A cover is needed for a flooded gearbox in a pool cleaner, which also carries the solenoid that shifts the gears. Taking the gearbox's centre at shaft height as the datum, the tub below is open there, 42.6 mm across the shaft and 50.4 mm along it inside its 2.2 mm walls; the gears reach 19.1 mm from the shaft's axis; two bushes, 10 mm outside, lie half sunk in the end walls and push up with 10 N each; and two 8 mm bosses for 3.9 mm screws stand 30 mm to either side, their tops 2.5 mm up. The solenoid pushes with 16 N along a line 40.5 mm up, its two screw holes lie 18.5 mm to either side and 17 mm toward the robot's middle with their underside 33 mm up, and its fork, 29 mm wide and 3.7 mm thick, hangs down to the shaft and moves 2.5 mm each way; 40,000 a year.

The cover continues the tub's walls upward as a box, 22.5 mm high inside, which clears the gears by 3.4 mm. Loads are small and the water is cool, so it is moulded in ABS with 2.2 mm walls.

Half bores of 10 mm in both end walls close over the bushes and hold them down. The mould parts at the foot and along these half bores, so it needs no slide.

A lug on each side has a socket, 8.25 mm across and 2.5 mm deep, that drops over the tub's boss. The bosses thus locate the cover before its screws go in. A bar, 8 mm wide, joins each lug to the wall over the lug's full 5 mm. Above a bar only 2.5 mm high would stay a slit of 0.15 to 0.2 mm, for which the mould's steel would be too thin to last.

Two 8 mm posts rise to 33 mm for the solenoid. Its 16 N acts 15.8 mm above the roof, which stresses the two posts to about 2.4 MPa at the roof.

The roof has a slot of 31 × 11 mm for the fork. That leaves 1 mm at each edge and 1.15 mm at each end of the travel.

The model, in build123d:

```python
"""Selector cover. Caps a set of mitre gears and carries its solenoid; its own y points outward."""

import math
from build123d import *

WALL = 2.5
RIB = 2.2
DRAFT = 0.6
LEAD_IN = 0.4
CORNER_R = 1
RIGHT, LEFT = -1, 1
SIDES = (RIGHT, LEFT)
BOSS_D = 8
PILOT_D = 3.1
CLEAR_D = 4.3
SCREW_GRIP = 14
BOX_HALF_X, BOX_HALF_Y, BOX_HIGH, BOX_SCREW = 21.3, 25.2, 22.5, 30
COIL_LUG_X = 18.5
COIL_LUG_Y = -17
COIL_LUG_Z = 33
FORK_HALF = 14.5
SHAFT_BUSH = (8, 10, 5.5, 15)


def lean(height, angle=DRAFT):
    return abs(height) * math.tan(math.radians(angle))


def shape(points, plane=Plane.XY, r=0):
    """A face through points, with its corners rounded to r."""
    face = Face(Wire.make_polygon([Vector(p) for p in points]))
    return plane * (face.fillet_2d(r, face.vertices()) if r else face)


def section_of(*points):
    """A half section (radius, z) to revolve about z."""
    return shape(points, Plane.XZ)


def post(x, y, d, root, tip, angle=DRAFT):
    """A drafted boss or cored hole along z: d across at its tip, wider at its root."""
    return Solid.make_cone(d / 2 + lean(tip - root, angle), d / 2, abs(tip - root), Plane((x, y, root), x_dir=(1, 0, 0), z_dir=(0, 0, tip - root)))


def block(x0, x1, y0, y1, root, tip, r=0, angle=DRAFT):
    """A drafted rib, pad or pocket along z: these sizes at its tip, wider at its root."""
    (x0, x1), (y0, y1), ends = sorted((x0, x1)), sorted((y0, y1)), ((root, lean(tip - root, angle)), (tip, 0))
    faces = [shape([(x0 - g, y0 - g), (x1 + g, y0 - g), (x1 + g, y1 + g), (x0 - g, y1 + g)], Plane.XY.offset(z), r and r + g) for z, g in ends]
    return Solid.make_loft([f.outer_wire() for f in faces], ruled=True)


def rod(x, y, d, z0, z1):
    return Solid.make_cylinder(d / 2, abs(z1 - z0), Plane((x, y, min(z0, z1))))


def barrel(x, z, d, y0, y1):
    """A cylinder that lies along y, as the shaft does."""
    return Solid.make_cylinder(d / 2, abs(y1 - y0), Plane((x, min(y0, y1), z), x_dir=(0, 0, -1), z_dir=(0, 1, 0)))


def pilot(x, y, mouth, end, d=PILOT_D):
    """The drafted hole for a thread-forming screw: d across where the screw grips."""
    r, lead = d / 2 + lean(SCREW_GRIP / 3), mouth + math.copysign(LEAD_IN, end - mouth)
    return Pos(x, y) * Solid.revolve(section_of((0, mouth), (r + LEAD_IN, mouth), (r, lead), (r - lean(end - lead), end), (0, end)), 360, Axis.Z)


def ear(x, y, z):
    """A cover's screw lug, and the socket under it that the tub's boss locates."""
    return post(x, y, BOSS_D + 2 * RIB + 0.3, z, z + 2 * WALL), post(x, y, BOSS_D + 0.25, z, z + WALL) + rod(x, y, CLEAR_D, z, z + 2 * WALL)


def selector_room(grow=0.0):
    x, y, high = BOX_HALF_X + grow, BOX_HALF_Y + grow, BOX_HIGH + grow
    with BuildPart() as room:
        add(block(lean(high) - x, x - lean(high), lean(high) - y, y - lean(high), 0, high, 1.5 + grow))
        fillet(room.faces().sort_by(Axis.Z)[-1].edges(), CORNER_R + grow)
    return room.part


top, lugs = BOX_HIGH + RIB, [(way * COIL_LUG_X, COIL_LUG_Y) for way in SIDES]
with BuildPart() as cover:
    add(selector_room(RIB))
    add([ear(way * BOX_SCREW, 0, 0)[0] for way in SIDES] + [block(-BOX_SCREW, BOX_SCREW, -4, 4, 0, 2 * WALL)])  # the bar is as high as the lugs, and leaves no slit between them and the walls
    add([post(x, y, BOSS_D, BOX_HIGH, COIL_LUG_Z) for x, y in lugs])
    add(selector_room(), mode=Mode.SUBTRACT)
    add([ear(way * BOX_SCREW, 0, 0)[1] for way in SIDES] + [pilot(x, y, COIL_LUG_Z, BOX_HIGH) for x, y in lugs], mode=Mode.SUBTRACT)
    add(barrel(0, 0, SHAFT_BUSH[1], -40, 40), mode=Mode.SUBTRACT)
    add(block(-FORK_HALF - 1, FORK_HALF + 1, -5.5, 5.5, top + 1, BOX_HIGH - 1, 1), mode=Mode.SUBTRACT)  # the fork's slot

result = cover.part
```
